An operator watches the cut through the sliding door of a CNC lathe, whose flat steel front has a grid of five by five openings, each 92 x 68 mm, at pitches of 102 and 77.5 mm. A clear part, 300 a year, has to cover this grid from inside, on a rubber gasket 15 mm wide and held by a frame that is made to suit; centred on the grid there is room for 740 x 480 mm, frame included. It meets hot chips and coolant all day, and in the worst case a 1.1 kg jaw flung off the 250 mm chuck at 2,000 rpm, which is 26 m/s.

The pane has to stay in one piece when something hits it. Glass would shatter, and acrylic cracks easily, so it is polycarbonate, 6.35 mm thick.

The worst blow is 0.5 x 1.1 x 26² = 370 J. The pane lies inside the steel grid, so a blow presses it against bars about 10 mm wide instead of out of its frame. Whether pane and grid together stop the jaw must be shown by an impact test.

The openings cover 500 x 378 mm. At 550 x 420 mm the pane laps them by 25 mm at the sides and 21 mm above and below. This seats the 15 mm gasket outside the openings and leaves a rim for the frame to grip. The pane has no holes, since cracks would start there.

The outline, with corners of 10 mm radius, is routed from clear sheet, which keeps its smooth faces. Coolant makes polycarbonate brittle over the years, so the pane will need replacing.

The model, in build123d:

```python
"""Window pane."""

from build123d import *

RIGHT = (1, 0, 0)
BACK = (0, 1, 0)
UP = (0, 0, 1)
ADD = Mode.ADD
PLATE = 6.35
PANE = (550, 420, PLATE)
WAYS = {"x": RIGHT, "y": BACK, "z": UP}
PLANES = {"x": Plane.YZ, "y": Plane.XZ, "z": Plane.XY}


def outline(points):
    """A polygon; a third number rounds that corner."""
    with BuildSketch() as sketch:
        Polygon(*[p[:2] for p in points], align=None)
        for p in points:
            if len(p) > 2 and p[2]:
                fillet(sketch.vertices().sort_by_distance((*p[:2], 0))[0], p[2])
    return sketch.sketch


def windows(middles, width, height, radius=0):
    with BuildSketch() as sketch:
        with Locations(*middles):
            if abs(radius * 2 - height) < 1e-6:
                SlotOverall(width, height)
            elif radius:
                RectangleRounded(width, height, radius)
            else:
                Rectangle(width, height)
    return sketch.sketch


def prism(axis, span, section, mode=ADD):
    """A sketch or polygon across the axis (x: y, z; y: x, z; z: x, y), extruded over the span."""
    sketch = outline(section) if isinstance(section, list) else section
    start = Pos(Vector(WAYS[axis]) * min(span)) * PLANES[axis].location
    extrude(start * sketch, amount=abs(span[1] - span[0]), dir=WAYS[axis], mode=mode)


with BuildPart() as part:
    prism("y", (0, PANE[2]), windows([(0, 0)], *PANE[:2], 10))

result = part.part
```
